The last gear in a toy car's rear drive, which turns the axle.

- Datum: the face of a collar on the steel axle, against which the gear is pressed.
- Axle: a knurled seat, 4.5 mm across and 7 mm long from the collar.
- Driving pinion: 10 teeth, module 0.6, 20°, shifted out by 0.3; 16.2 mm from the axle; from 2.3 to 8.3 mm along it.
- Reduction at this mesh: 4.4:1.
- On the pinion's shaft, a larger wheel comes within 5.9 mm of the axle's centre, up to 2.3 mm from the collar.
- The housing's boss stands 8.2 mm from the collar.
- Load: 0.15 N m when the motor stalls; about 430 rpm running, in both directions.
- Greased, in a closed case. Noise matters indoors.
- Yearly need: 60,000.

A 10-tooth pinion and 4.4:1 ask for 44 teeth of module 0.6, shifted in by 0.3 to keep the 16.2 mm centre distance. At stall the teeth carry 0.15 N m / 13.2 mm = 11 N. Spread over a 5 mm face that is roughly 10 MPa in bending, well within acetal, which also runs quietly on a moulded pinion.

The toothed rim can't start at the collar, because the larger wheel beside the pinion is in the way. So a slim boss, 8.4 mm across, reaches past that wheel to the collar with over 1.5 mm to spare, and the teeth run from 3 to 8 mm, inside the pinion's length. The boss also lengthens the grip: the 4.42 mm bore is pressed onto the knurled 4.5 mm seat.

Between boss and rim the web is only 2 mm thick, which keeps the section even, so the teeth shrink evenly. The injection mould parts at the web's back and is fed there, away from the teeth.

The model, in build123d:

```python
"""Axle gear. z = 0 is the web's back; z runs towards the collar, which the boss meets at z = 8."""

from math import acos, atan2, cos, degrees, pi, radians, sin, tan
from build123d import *

DRAFT = 1
SLIM = 0.6


def toward(p, length, angle):
    return p[0] + length * cos(radians(angle)), p[1] + length * sin(radians(angle))


def bearing(a, b):
    return degrees(atan2(b[1] - a[1], b[0] - a[0]))


def cut(*tools):
    add(list(tools), mode=Mode.SUBTRACT)


def outline(points, r=0.0, grow=0.0):
    """A face through the corners, moved outwards by grow, its corners rounded by r."""
    area = sum(a[0] * b[1] - a[1] * b[0] for a, b in zip(points, [*points[1:], points[0]]))
    points = list(points if area > 0 else reversed(points))
    corners = []
    for a, b, c in zip([points[-1], *points], points, [*points[1:], points[0]]):
        bend = (bearing(b, c) - bearing(a, b) + 180) % 360 - 180
        corners.append(toward(b, grow / cos(radians(bend / 2)), bearing(a, b) + bend / 2 - 90))
    face = Face(Wire.make_polygon(corners))
    return face.fillet_2d(r, face.vertices()) if r else face


def prism(face, z0, z1, draft=DRAFT):
    """The face, or the outline through these corners, drawn from z0 to z1 and narrowing on the way."""
    face = face if isinstance(face, Face) else outline(face)
    face = face if face.normal_at().Z > 0 else -face
    high = Vector(0, 0, abs(z1 - z0))
    solid = Solid.extrude_taper(face, high, draft) if draft else Solid.extrude(face, high)
    return Pos(0, 0, z0) * (solid if z1 > z0 else solid.mirror(Plane.XY))


def post(at, z0, z1, d, draft=SLIM):
    """A round post or hole from z0 to z1, where it measures d."""
    plane, high = Plane((*at, z0), x_dir=(1, 0, 0), z_dir=(0, 0, z1 - z0)), abs(z1 - z0)
    return Solid.make_cone(d / 2 + high * tan(radians(draft)), d / 2, high, plane) if draft else Solid.make_cylinder(d / 2, high, plane)


def bore(at, z0, z1, d):
    return post(at, z0, z1, d, 0)


COARSE = 0.6
SHIFT = 0.3
BACKLASH = 0.06
OUTPUT_Z = 44


def toothed(teeth, module, shift, reach=None):
    """An involute wheel with a tooth on +x; with reach, a sector of so many teeth to each side."""
    pitch, angle = module * teeth / 2, radians(20)
    base, root, tip = pitch * cos(angle), pitch - module * (1.25 - shift), pitch + module * (0.9 + shift)
    involute = lambda r: tan(acos(base / r)) - acos(base / r)
    half = lambda r: degrees((module * (pi / 2 + 2 * shift * tan(angle)) - BACKLASH) / (2 * pitch) + involute(pitch) - involute(max(r, base)))
    low, edges, step = max(base, root), [], 360 / teeth
    for k in range(-reach, reach + 1) if reach else range(teeth):
        flank = lambda side, k=k: [toward((0, 0), r, k * step + side * half(r)) for r in (root, low, (low + tip) / 2, tip)]
        up, down = flank(-1), flank(1)
        edges += [Edge.make_three_point_arc(*up[1:]), Edge.make_line(up[3], down[3]), Edge.make_three_point_arc(*down[:0:-1])]
        edges += [Edge.make_line(*up[:2]), Edge.make_line(*down[:2])] if low > root else []
        edges.append(Edge.make_line(down[0], (-2, 0) if k == reach else flank(-1, k + 1)[0]))
        edges += [Edge.make_line((-2, 0), up[0])] if reach and k == -reach else []
    return Face(Wire(edges))


GEAR_SEAT_D = 4.5

with BuildPart() as gear:
    add(prism(toothed(OUTPUT_Z, COARSE, -SHIFT), 0, 5, 0))
    cut(post((0, 0), 5, 2, 21, 3))
    add(post((0, 0), 2, 8, 8.4))
    cut(bore((0, 0), 0, 8, GEAR_SEAT_D - 0.08))

result = gear.part
```
